- Front shell of a toy robot's right upper arm; 30,000 a year.
- Datum: shoulder centre; x outward, y backward, z up.
- Shoulder ball: radius 19 at the datum. Its 26 mm neck points inward, and moves from 7° to 67° above level as the arm spreads.
- Lever from the ball: front face at y = −3. Two 2.6 × 12 screws from behind pass it at (24.3, −4.1) and (16.9, −17.8) in x and z, and reach y = −8.7.
- Elbow fork: its neck enters from below, x = 9 to 30.5, forward to y = −6.7. A flange on it, z = −27.0 to −25.0, reaches y = −9.2. The fork must sit fast.
- Rear shell: meets this one at y = 0.
- The arm must end above z = −29.5, clear of the fork's bridge below it.
- Load: 25 N at the hand, 125 below the datum.
- A three-core lead runs through the inside.

The shell must pass the hand's load from the fork to the lever. At the flange that is 25 N × 99 mm = 2.5 N m, which the flange's front and rear lips, about 16 mm apart, turn into some 150 N each. I trap the flange in a box: a floor 2.2 mm thick below, a 1.1 mm deck above, and three gussets between them just in front of the flange. The box alone doesn't hold the fork fast: the flange's ends have about 0.15 mm of air above and below, and the neck 0.1 mm on each side, with which the hand wobbles by about 1 mm either way. Crush ribs take this up. Under and over the flange, at x = 10.5 and 29, they rise to 0.25 mm; on the two sides of the neck's opening, in floor and deck, to 0.2 mm. The fork squeezes each by some 0.1 mm, and they start low, so that it slides in from behind. Fore and aft the neck has 0.13 mm, but there friction holds it: a push of 25 N at the hand presses the two lips with 300 N together, which at a friction of 0.2 resists with 60 N. The rear shell's designer is asked for the same ribs, since the fork's rear half lies in that shell.

The skin is ABS, moulded, 1.7 mm thick, and draws forward. Its inside clears the ball by 0.3 mm, and the side toward the torso is cut away on a curve for the neck's travel.

Two bosses of 5.5 mm end on the lever's face, so the screws clamp the lever between the shells. They bite 5.7 mm. A 1 mm rib ties the upper boss to the outer wall.

Outside, a raised oval and an engraved line break up the surface.

The part in FreeCAD (millimetres):

```python
"""Right upper arm front. Origin in the shoulder's centre; built as a left arm and mirrored at the end, so that outward is -x in the result."""

import math
import FreeCAD as App
import Part
from FreeCAD import Vector

X, Y, Z = Vector(1, 0, 0), Vector(0, 1, 0), Vector(0, 0, 1)
ORIGIN = Vector(0, 0, 0)
LIMB_WALL = 1.6
DRAFT, RIB_DRAFT, FIT_DRAFT, SKIN_DRAFT = 1.0, 0.8, 0.6, 1.5
GAP = 0.3  # between shells that pass each other
LINE_WIDE = 0.5
LINE_DEEP = 0.2
LEAD_IN = 0.4
PILOT_D = 2.15
BOSS_D = 5.5
BOSS_TIE = 1.0
BALL_R = 19.0
LEVER_THICK = 4.5
LEVER_REACH = 24.6
LEVER_EYES = (-9.5, -46.5)
LEVER_FACE = 1.5
LEVER_Y = LEVER_FACE - LEVER_THICK
ELBOW = Vector(22.0, -4.0, -47.0)
CUFF_Z = 17.6  # of the upper arm's end, over the elbow
CUFF_FLOOR, CUFF_DECK, FORK_FLANGE, CUFF_GUSSETS = 2.2, 1.1, (2.5, 2.0), (10.5, 19.7, 29.0)
# Crush ribs that hold the fork fast: height where they start, and slope in degrees; their width
FLANGE_CRUSH, NECK_CRUSH, CRUSH_WIDE = (0.16, 4.0), (0.04, 1.5), 0.6
UPPER_PILOTS = (8.0, 10.0)  # cored to the wall
UPPER_ROWS = [(ELBOW.z + CUFF_Z, 2.5, 39, -15.8, 15.8, 0.8), (-17, -3, 33, -15, 15, 0.74), (-7, -7, 31.5, -16.4, 16.4, 0.66),
              (5, -6, 27, -15.5, 15.5, 0.63), (13, -3, 19.5, -11.5, 11.5, 0.6), (18.5, 2, 9, -4, 4, 0.56)]  # the cuff ends at the second
GUARD_OVAL = (13.0, 12.0, 12.0, 0.7)  # half length, half width, degrees above level, how proud
GUARD_EDGE = [(10, 21), (11.6, 13), (12.4, 2), (9.5, -8), (3.3, -15.3), (-3.5, -21)]  # where the white shell ends on the ball
CUFF_SEAM, CUFF_EDGE_R = ((8.0, -8.0), (17.5, -29.5)), 1.4
FORK_NECK = (-13.0, 8.5)
FORK_DEPTH = (-4.0, 12.5)
FORK_TOP = 24.7


def slope(degrees):
    return math.tan(math.radians(degrees))


def polar(r, degrees):
    return r * math.cos(math.radians(degrees)), r * math.sin(math.radians(degrees))


def slab(xs, ys, zs, draft=FIT_DRAFT):
    """A box that has these sizes where it starts, at the first y, and widens toward the second."""
    (x0, x1), (z0, z1) = xs, zs
    ends = []
    for y, more in ((ys[0], 0), (ys[1], abs(ys[1] - ys[0]) * slope(draft))):
        corners = [Vector(x0 - more, y, z0 - more), Vector(x1 + more, y, z0 - more),
                   Vector(x1 + more, y, z1 + more), Vector(x0 - more, y, z1 + more)]
        ends.append(Part.makePolygon(corners + corners[:1]))
    return Part.makeLoft(ends, True, True)


def about(middle, size):
    return middle - size / 2, middle + size / 2


def oval(z, x0, x1, y0, _, full):
    """The front half of a section between ellipse and rectangle, leaning in by the draft."""
    x = (x0 + x1) / 2
    edges = []
    for a in (x0, x1):
        lean = math.copysign(full * y0 * slope(2 * SKIN_DRAFT), a - x)
        curve = Part.BezierCurve()
        curve.setPoles([Vector(a, 0, z), Vector(a - lean, full * y0, z), Vector(x + full * (a - x), y0, z), Vector(x, y0, z)])
        edges.append(curve.toShape())
    edges.append(Part.LineSegment(Vector(x0, 0, z), Vector(x1, 0, z)).toShape())
    return Part.Wire(edges)


def even(rows, count):
    """Rows at even steps, on curves that pass through the given ones and never overshoot them."""
    steps = [math.hypot(b[0] - a[0], max(abs(v - u) for u, v in zip(a[1:5], b[1:5]))) for a, b in zip(rows, rows[1:])]
    rates = [[(v - u) / h for u, v in zip(a, b)] for a, b, h in zip(rows, rows[1:], steps)]
    slopes = [rates[0], *([2 * p * q / (p + q) if p * q > 0 else 0 for p, q in zip(a, b)] for a, b in zip(rates, rates[1:])), rates[-1]]
    out = []
    for i in range(count):
        s, k = i * sum(steps) / (count - 1), 0
        while k < len(steps) - 1 and s > steps[k]:
            s, k = s - steps[k], k + 1
        t, h = s / steps[k], steps[k]
        out.append([(1 + 2 * t) * (1 - t) ** 2 * a + t * (1 - t) ** 2 * h * p + t * t * (3 - 2 * t) * b + t * t * (t - 1) * h * q
                    for a, b, p, q in zip(rows[k], rows[k + 1], slopes[k], slopes[k + 1])])
    return out


def inset(rows, wall, closed):
    """The rows that lie a wall's thickness inside the given ones; closed says which of the two ends have a wall too."""
    out = []
    for k, row in enumerate(rows):
        a, b = rows[max(k - 1, 0)], rows[min(k + 1, len(rows) - 1)]
        falls = [(b[i] - a[i]) / (b[0] - a[0]) * (1 if i % 2 else -1) for i in range(1, 5)]
        mean = sum(falls) / 4
        shift = -closed[0] if k == 0 else closed[1] if k == len(rows) - 1 else mean / math.hypot(1, mean)
        moves = [wall * (math.hypot(1, f) - f * shift) for f in falls]
        out.append((row[0] - wall * shift, row[1] + moves[0], row[2] - moves[1], row[3] + moves[2], row[4] - moves[3], row[5]))
    return out


def body(rows, wall=0.0, closed=(0, 1), sections=16):
    """A smooth solid through the rows; with a wall, the room inside it. Its first end has draft where it is closed."""
    rows = even(rows, sections) if len(rows) > 2 else rows
    rows = inset(rows, wall, closed) if wall else rows
    wires = [oval(*row) for row in rows]
    if closed[0]:
        wires[0] = wires[0].rotated(Z * rows[0][0], X, -DRAFT)
    return Part.makeLoft(wires, True, False, False, 8)


def boss(at, way, long=45.0):
    """A screw boss from its tip to the wall."""
    return Part.makeCone(BOSS_D / 2, BOSS_D / 2 + long * slope(RIB_DRAFT), long, at, way)


def pilot(at, way, deep, d=PILOT_D):
    """A thread-forming screw's hole, with its lead-in."""
    lead_in = Part.makeCone(d / 2 + LEAD_IN, d / 2, LEAD_IN, at, way)
    return lead_in.fuse(Part.makeCone(d / 2, d / 2 - deep * slope(RIB_DRAFT), deep - LEAD_IN, at + way * LEAD_IN, way))


def fork_neck(more):
    """The fork's neck where it passes into the upper arm."""
    low = Vector(FORK_NECK[0] - more, FORK_DEPTH[0] + 1.2 - more, CUFF_Z - 2)
    high = Vector(FORK_NECK[1] + more, FORK_DEPTH[1] - 1.2 + more, FORK_TOP)
    size = high - low
    return Part.makeBox(size.x, size.y, size.z, ELBOW + low)


UPPER_SCREWS = [polar(LEVER_REACH, a) for a in LEVER_EYES]
FLANGE_SPAN = (CUFF_Z + CUFF_FLOOR + 0.25, CUFF_Z + CUFF_FLOOR + 0.25 + FORK_FLANGE[1])


def upper_arm_seats():
    """The opening toward the torso, and room for the ball and for the fork's neck."""
    reach = BALL_R + 2
    points = [Vector(x, -reach, z) for x, z in GUARD_EDGE]
    edge = Part.BSplineCurve()
    edge.interpolate(points)
    start, end = points[0], points[-1]
    back = Part.makePolygon([end, Vector(-reach, -reach, end.z), Vector(-reach, -reach, start.z), start])
    opening = Part.Face(Part.Wire([edge.toShape()] + back.Edges)).extrude(Y * (2 * reach))
    return [opening, Part.makeSphere(BALL_R + GAP, ORIGIN, Y), fork_neck(0.1)]


def upper_arm():
    long, wide, angle, proud = GUARD_OVAL
    (x0, z0), (x1, z1) = CUFF_SEAM

    room = body(UPPER_ROWS, LIMB_WALL + 0.1, closed=(1, 1))
    for x, z in UPPER_SCREWS:
        room = room.cut(boss(Vector(x, LEVER_Y, z), -Y))
    x, z = UPPER_SCREWS[0]
    room = room.cut(slab((x, x + 10), (LEVER_Y - 1.5, -20), about(z, BOSS_TIE)))
    floor, deck = ELBOW.z + CUFF_Z + CUFF_FLOOR, ELBOW.z + FLANGE_SPAN[1] + 0.25
    tip = ELBOW.y + FORK_DEPTH[0] - (FORK_FLANGE[0] - 1.35 + GAP)
    for zs in ((floor - 4, floor), (deck, deck + CUFF_DECK)):
        room = room.cut(slab((-10, 45), (0, -20), zs))
    room = room.cut([slab(about(x, CUFF_DECK), (tip, -20), (floor - 0.5, deck + 0.5)) for x in CUFF_GUSSETS])
    high, rise = FLANGE_CRUSH  # under and over the flange, in line with the outer gussets
    room = room.cut([slab(about(x, CRUSH_WIDE), (tip + 3, tip - 0.2), zs, rise) for x in CUFF_GUSSETS[::2]
                     for zs in ((floor - 0.5, floor + high), (deck - high, deck + 0.5))])

    part = body(UPPER_ROWS[:2], closed=(1, 0))
    end = min(part.Faces, key=lambda f: f.CenterOfMass.z)
    part = part.makeFillet(CUFF_EDGE_R, [e for e in end.Edges if abs(e.CenterOfMass.y) > 1])
    part = part.fuse(body(UPPER_ROWS[1:]))
    out = Vector(1, 0, slope(angle))
    out.normalize()
    middle = Z * -4 + out * 14
    guard = Part.Ellipse(middle + out.cross(Y) * long, middle + Y * wide, middle)
    guard = Part.Face(Part.Wire([guard.toShape()])).extrude(out * 25)
    part = part.fuse(body(UPPER_ROWS[1:], -proud).common(guard)).removeSplitter()

    corners = [Vector(x, -10, z) for x, z in ((x0, z0), (x1, z1), (x1 + LINE_WIDE, z1), (x0 + LINE_WIDE, z0))]
    seam = Part.Face(Part.makePolygon(corners + corners[:1])).extrude(Y * -10)
    for rows in (UPPER_ROWS[:2], UPPER_ROWS[1:]):
        band = Part.makeBox(45, 25, rows[-1][0] - rows[0][0], Vector(0, -25, rows[0][0]))
        part = part.cut(seam.common(band).cut(body(rows, closed=(0, 0)).translated(Y * LINE_DEEP)))

    part = part.cut(room)
    for opening in upper_arm_seats():
        part = part.cut(opening)
    high, rise = NECK_CRUSH  # on both sides of the neck's opening, in floor and deck
    inner, outer = ELBOW.x + FORK_NECK[0] - 0.1 + high, ELBOW.x + FORK_NECK[1] + 0.1 - high
    part = part.fuse([slab(xs, (-0.5, -8), about(z, CRUSH_WIDE), rise) for xs in ((inner - 1, inner), (outer, outer + 1))
                      for z in (floor - CUFF_FLOOR / 2, deck + CUFF_DECK / 2)]).removeSplitter()
    for (x, z), deep in zip(UPPER_SCREWS, UPPER_PILOTS):
        part = part.cut(pilot(Vector(x, LEVER_Y, z), -Y, deep))
    return part


result = upper_arm().mirror(ORIGIN, X)
Part.show(result)
```
